A push rod moves a robot's forearm through a forked tail, and this is the pivot between them. Measured both ways from the middle of the rod's eye: the eye, bored Ø50, reaches to 28 mm; loose spacer rings follow to 41 mm; taper roller bearings, 50 × 80 × 20 mm, sit from 41 to 61 mm in the fork's ears; and the covers' inner faces are at 66 mm. The pin moves with the rod and must not creep in the eye or in the bearings' inner rings. The rod pushes or pulls with 37 kN in normal work, and with 110 kN for a moment when the drive gives its peak with the arm folded. Number a year: 150.

Everything on this axis has a 50 mm bore, so one plain cylinder without shoulders is enough. The spacers and bearings set the positions. It is ground to 50.02 mm over its whole length, which makes it a press fit in the eye and in both inner rings.

At 122 mm long it ends flush with the bearings and stays 5 mm clear of each cover. Chamfers of 1.5 mm start it into the eye and the rings into place.

The bending is worst at the middle. With 110 kN, M = 55 kN × (51 − 14) mm = 2.0 kN m, and a Ø50 section sees 166 MPa. In normal work it is 56 MPa. Tempered 42CrMo4 bar carries that with a wide margin, and it is sold ready tempered, so the pin needs no heat treatment after turning and can go straight to grinding.

CAD program (build123d, mm):

```python
"""Tail pin. It lies along Z with one end at the origin; the middle of the rod's eye is at Z = 61."""

import math
from collections import namedtuple
from build123d import *

PUSH_ROD_Y = -95
X, Y, Z, ORIGIN = Vector(1, 0, 0), Vector(0, 1, 0), Vector(0, 0, 1), Vector()
DRAFT = 1.5
LEAD_IN = 0.8
PRESS = 0.02
TAP_DRILL = {(8, 1.25): 6.8, (12, 1.75): 10.2}  # the others are the thread less its pitch
FORK_BEARING = (50, 80, 20)
PUSH_EYE, FORK_EAR, FORK_GAP = 56, 35, 3
FORK = FORK_EAR + FORK_GAP  # from an eye's face to the cap's seat
WRIST_HUB = 122


def facing(at, out):
    """The plane at a point whose normal is out."""
    return Plane(at, x_dir=Y if abs(out.X) > 0.9 else X, z_dir=out)


def belt(wheels):
    """The face inside a belt that runs counter-clockwise round circles (u, v, r); r is negative in a hollow and 0 at a sharp corner."""
    runs, edges = [], []
    for (u0, v0, r0), (u1, v1, r1) in zip(wheels, wheels[1:] + wheels[:1]):
        turn = math.atan2(v1 - v0, u1 - u0) - math.acos((r0 - r1) / math.hypot(u1 - u0, v1 - v0))
        out = Vector(math.cos(turn), math.sin(turn))
        runs.append((Vector(u0, v0) + out * r0, Vector(u1, v1) + out * r1))
    for (a, b), (c, _) in zip(runs, runs[1:] + runs[:1]):
        edges += [Edge.make_line(a, b)] + ([Edge.make_tangent_arc(b, b - a, c)] if (c - b).length > 1e-6 else [])
    return Face(Wire(edges))


def rounded(corners):
    """The face with these corners (u, v) or (u, v, radius); a negative radius is a chamfer."""
    if sum(a[0] * b[1] - b[0] * a[1] for a, b in zip(corners, corners[1:] + corners[:1])) < 0:
        corners = corners[::-1]
    wheels = []
    for before, here, after in zip(corners[-1:] + corners[:-1], corners, corners[1:] + corners[:1]):
        p, r = Vector(here[:2]), here[2] if len(here) > 2 else 0
        a, b = (Vector(before[:2]) - p).normalized(), (Vector(after[:2]) - p).normalized()
        if r < 0:
            wheels += [(*tuple(p - way * r)[:2], 0) for way in (a, b)]
            continue
        centre = p + (a + b).normalized() * (r / math.sin(math.radians(a.get_angle(b)) / 2)) if r else p
        wheels.append((centre.X, centre.Y, math.copysign(r, b.cross(a).Z)))
    return belt(wheels)


def oblong(u0, v0, u1, v1, r=0):
    return rounded([(u0, v0, r), (u1, v0, r), (u1, v1, r), (u0, v1, r)])


def block(face, z0, z1, edge=0, parting=None, on=Plane.XY):
    """A sketch extruded from z0 to z1 with rounded edges; with a parting, it has draft both ways from there."""
    if parting is None:
        with BuildPart() as body:
            extrude(Pos(0, 0, z0) * face, z1 - z0, dir=Z)
            if edge:
                fillet(body.faces().sort_by(Axis.Z)[0].edges() + body.faces().sort_by(Axis.Z)[-1].edges(), edge)
        return body.part.solid().moved(on.location)
    middle, halves = min(max(parting, z0), z1), []
    for z in (z for z in (z0, z1) if z != middle):
        with BuildPart() as half:
            extrude(face, abs(z - middle), dir=Z, taper=DRAFT)
            if edge:
                fillet(half.faces().sort_by(Axis.Z)[-1].edges(), edge)
        halves.append(half.part if z > middle else half.part.mirror(Plane.XY))
    with BuildPart() as body:
        add(halves)
    return body.part.solid().moved(on.location * Pos(0, 0, middle))


def turned(profile, at=ORIGIN, out=Z):
    """A half section (radius, height) revolved about out."""
    with BuildPart() as body:
        revolve(Plane.XZ * rounded(profile), Axis.Z)
    return body.part.solid().moved(facing(at, out).location)


Bore = namedtuple("Bore", "at out face steps")  # a round face at at, and below it steps (diameter, depth)
Pad = namedtuple("Pad", "at out wide high")  # a flat face
Groove = namedtuple("Groove", "at out wide high corner width depth")  # for an O-ring round a window; sizes of its middle line
ABOVE = 60  # a cutter clears all that stands this far over its face


def groove_line(groove, grow=0):
    return oblong(-groove.wide / 2 - grow, -groove.high / 2 - grow, groove.wide / 2 + grow, groove.high / 2 + grow, groove.corner + grow)


def drill_depth(holes):
    """How deep the drill's full diameter goes."""
    return holes.depth + (1 if holes.through else {"tap": 2.5 * holes.pitch, "ream": 2, "drill": 0}[holes.kind])


def drill_size(holes):
    return round(holes.d - (0.2 if holes.d < 13 else 0.5), 1) if holes.kind == "ream" else TAP_DRILL.get((holes.d, holes.pitch), holes.d - holes.pitch)


def cutters(feature):
    """The solids that a feature takes away."""
    if isinstance(feature, Pad):
        return [block(oblong(-feature.wide / 2, -feature.high / 2, feature.wide / 2, feature.high / 2, 12), 0, ABOVE, on=facing(feature.at, feature.out))]
    if isinstance(feature, Groove):
        return [block(groove_line(feature, feature.width / 2) - groove_line(feature, -feature.width / 2), -feature.depth, 1, on=facing(feature.at, feature.out))]
    if isinstance(feature, Bore):
        r = (feature.face or feature.steps[0][0] + 2 * LEAD_IN) / 2
        top = ABOVE if feature.face else 1
        section, floor = [(0, top), (r, top), (r, 0)], 0
        for d, depth in feature.steps:
            section += [(d / 2 + LEAD_IN, floor), (d / 2, floor - LEAD_IN), (d / 2, -depth)]
            floor = -depth
        return [turned(list(dict.fromkeys(section + [(0, floor)])), feature.at, feature.out)]
    r, core, deep = feature.d / 2, drill_size(feature) / 2, drill_depth(feature)
    mouth = [(feature.sink[0] / 2, 1), (feature.sink[0] / 2, -feature.sink[1]), (r, -feature.sink[1])] if feature.sink else [(r, 1)]
    if feature.through:
        floor = [(r, -deep), (0, -deep)]
    else:
        floor = [(r, -feature.depth), (core, -feature.depth), (core, -deep), (0, -deep - core * math.tan(math.radians(31)))]
    tool = turned(list(dict.fromkeys([(0, 1), *mouth, *floor])))
    return [tool.moved(facing(p, feature.out).location) for p in feature.points]


def machine(features):
    """Cuts seats, faces and holes into the piece that is being built."""
    if features:
        add([tool for feature in features for tool in cutters(feature)], mode=Mode.SUBTRACT)


CRANK_Y = (-230, -165)
CRANK_FAR = PUSH_ROD_Y + PUSH_EYE / 2 + FORK
WRIST_EAR = WRIST_HUB + FORK


def section(*corners):
    """A half section with its chamfers drawn out."""
    points = []
    for before, here, after in zip(corners[-1:] + corners[:-1], corners, corners[1:] + corners[:1]):
        p = Vector(here[:2])
        points += [p + (Vector(q[:2]) - p).normalized() * here[2] for q in (before, after)] if len(here) > 2 else [p]
    return [(round(p.X, 4), round(p.Y, 4)) for p in points]


def pin(diameter, length):
    return section((0, 0), (diameter / 2, 0, 1.5), (diameter / 2, length, 1.5), (0, length))


CRANK_NEAR = CRANK_Y[0] - 2
TAIL_PIN_SECTION, CRANK_PIN_SECTION, WRIST_SHAFT_SECTION = (pin(FORK_BEARING[0] + PRESS, span - 10) for span in (PUSH_EYE + 2 * FORK, CRANK_FAR - CRANK_NEAR, 2 * WRIST_EAR))
profile = TAIL_PIN_SECTION
cuts = ()
groove = None

with BuildPart() as piece:
    revolve(Plane.XZ * rounded(profile), Axis.Z)
    if groove:
        root, z0, z1 = groove
        revolve(Plane.XZ * oblong(root / 2, z0, root / 2 + 5, z1), Axis.Z, mode=Mode.SUBTRACT)
    machine(cuts)

result = piece.part
```
